- Body of a small optical encoder that rides on a motor's shaft: holds the spindle's bearings, light source and circuit board in line.
- Datum: front face on a flat spring; z rearward, y up.
- Two flanged bearings, 12 x 21 x 5 with 23 x 1.1 flanges, one from each side, flanges 9.8 apart.
- Glass disc: 42 across, from z = 12.9 to 13.9, turning at 3000 rpm.
- LED: 4.7 body, 5.4 x 0.5 rim at its base, 5 high, shining rearward at (0, 18); its leads must come out at the top.
- Board: 64 across, front face at z = 15.7, three M3 on a 56 circle at 25, 155 and 270°. It shields the disc from dust.
- Spring: two M3 at (12, ±26.5).
- Two 7 mm screw washers at (±26.5, -12) must stay free.
- Up to about 90 °C.
- 12,000 a year.

A cup round the disc, with the board as its lid, shields it from dust and holds the optical parts in line. At this volume it is die-cast in A380, with its fits, threads and LED seat machined.

The cup is 50 across, which clears the spring's screw washers by 0.6. Its room starts at 44.6 and opens with the draft, so the 42 disc has at least 1.3 all round. The wall runs from 2.7 down to 1.7.

A 26 mm boss in the middle carries both bearings in one straight bore, 20.98 for a light press. Its ends, 9.8 apart, seat the flanges.

Three posts reach 15.7 while the rim stops 0.3 lower, so the board rests on the posts alone and cannot rock. The bore and the faces that set the disc's gap are finished from the back together.

A bridge from the floor holds the LED, and a 5 mm slot underneath leads its wires out.

CAD program (CadQuery, mm):

```python
"""Encoder carrier. A cup round the disc; the board is its lid."""

from math import atan2, cos, degrees, hypot, radians, sin, tan
import cadquery as cq

LEAD_IN = 0.5
EDGE_BREAK = 0.3
M3 = 3
M3_THREAD = 6.4
M3_SPARE = 0.9
LINK_SIDE, LINK_END = 26.5, 12
CARRIER_LUGS = [(LINK_END, side * LINK_SIDE) for side in (-1, 1)]
CARRIER_D, CARRIER_BORE, CARRIER_H, CARRIER_FLOOR, CARRIER_RIM_GAP = 50, 44.6, 15.7, (1.5, 3.5), 0.3
CARRIER_BOSS_D, CARRIER_BOSS_L, CARRIER_LUG_H, CARRIER_DRAFTS = 26, 9.8, 7, (1.5, 3)  # drafts outside and inside
SPINDLE_BEARING = (12, 21, 5)
SPINDLE_PRESS = 0.02
POST_PCD = 56
POST_D = 6.5
POST_ANGLES = (25, 155, 270)
TRACK_R = 18
LED_D = 4.7
LED_RIM = (5.4, 0.5)
LED_SEAT = 5.5
LED_PLAY = 0.1
LED_BRIDGE = (9, 9)
LED_SLOT = 5


def polar(radius, angle):
    return radius * cos(radians(angle)), radius * sin(radians(angle))


def lean(height, angle):
    return height * tan(radians(angle))


def revolved(corners):
    """A round feature: its half section, as corners (radius, z), revolved about Z."""
    return cq.Workplane("XZ").polyline(corners).close().revolve(360, (0, 0, 0), (0, 1, 0))


POSTS, SPINDLE_SEAT = [polar(POST_PCD / 2, angle) for angle in POST_ANGLES], SPINDLE_BEARING[1] - SPINDLE_PRESS
machined = True

(under, floor), rim, (outer, inner) = CARRIER_FLOOR, CARRIER_H - CARRIER_RIM_GAP, CARRIER_DRAFTS
r, bore, boss, seat = CARRIER_D / 2, CARRIER_BORE / 2, CARRIER_BOSS_D / 2, SPINDLE_SEAT / 2

carrier = (
    revolved([(0, 0), (boss, 0), (boss + lean(under, 5), under), (r, under), (r - lean(rim - under, outer), rim), (0, rim)])
    .edges("%CIRCLE")
    .edges(cq.selectors.RadiusNthSelector(1))
    .fillet(0.8)
)

# posts for the board and lugs for the spring, each tied to the wall
for places, top in ((POSTS, CARRIER_H), (CARRIER_LUGS, CARRIER_LUG_H)):
    width = POST_D + 2 * lean(top - under, outer)
    for x, y in places:
        carrier = carrier.union(
            cq.Workplane("XY", origin=(0.85 * x, 0.85 * y, under))
            .slot2D(0.3 * hypot(x, y) + width, width, degrees(atan2(y, x)))
            .extrude(top - under, taper=outer)
        )
carrier = carrier.union(
    cq.Workplane("XY").pushPoints(CARRIER_LUGS).circle(POST_D / 2 - 0.3).extrude(under, taper=-5)
)

cavity = (
    revolved([(0, CARRIER_H), (bore + lean(CARRIER_H - floor, inner), CARRIER_H), (bore, floor),
              (boss + lean(CARRIER_BOSS_L - floor, inner), floor), (boss, CARRIER_BOSS_L), (0, CARRIER_BOSS_L)])
    .faces("<Z")
    .edges()
    .fillet(1)
)
carrier = carrier.cut(cavity)

# the bridge that holds the LED
carrier = carrier.union(
    cq.Workplane("XY", origin=(0, TRACK_R - LEAD_IN, floor))
    .rect(LED_BRIDGE[0], r - boss)
    .extrude(LED_BRIDGE[1] - floor, taper=inner)
)

if machined:
    carrier = carrier.cut(
        revolved([(0, 0), (seat + EDGE_BREAK, 0), (seat, EDGE_BREAK), (seat, CARRIER_BOSS_L - EDGE_BREAK),
                  (seat + EDGE_BREAK, CARRIER_BOSS_L), (0, CARRIER_BOSS_L)])
    )
    led = cq.Workplane("XY", origin=(0, TRACK_R, 0))
    carrier = (
        carrier.cut(led.circle(LED_RIM[0] / 2 + LED_PLAY).extrude(LED_SEAT))
        .cut(led.box(LED_SLOT, r, floor, centered=(True, False, False)))
        .copyWorkplane(cq.Workplane("XY", origin=(0, 0, CARRIER_H)))
        .pushPoints([(0, TRACK_R)])
        .hole(LED_D + LED_PLAY)
        .pushPoints(CARRIER_LUGS)
        .hole(M3)
        .pushPoints(POSTS)
        .hole(M3, M3_THREAD + M3_SPARE)
    )

result = carrier
```
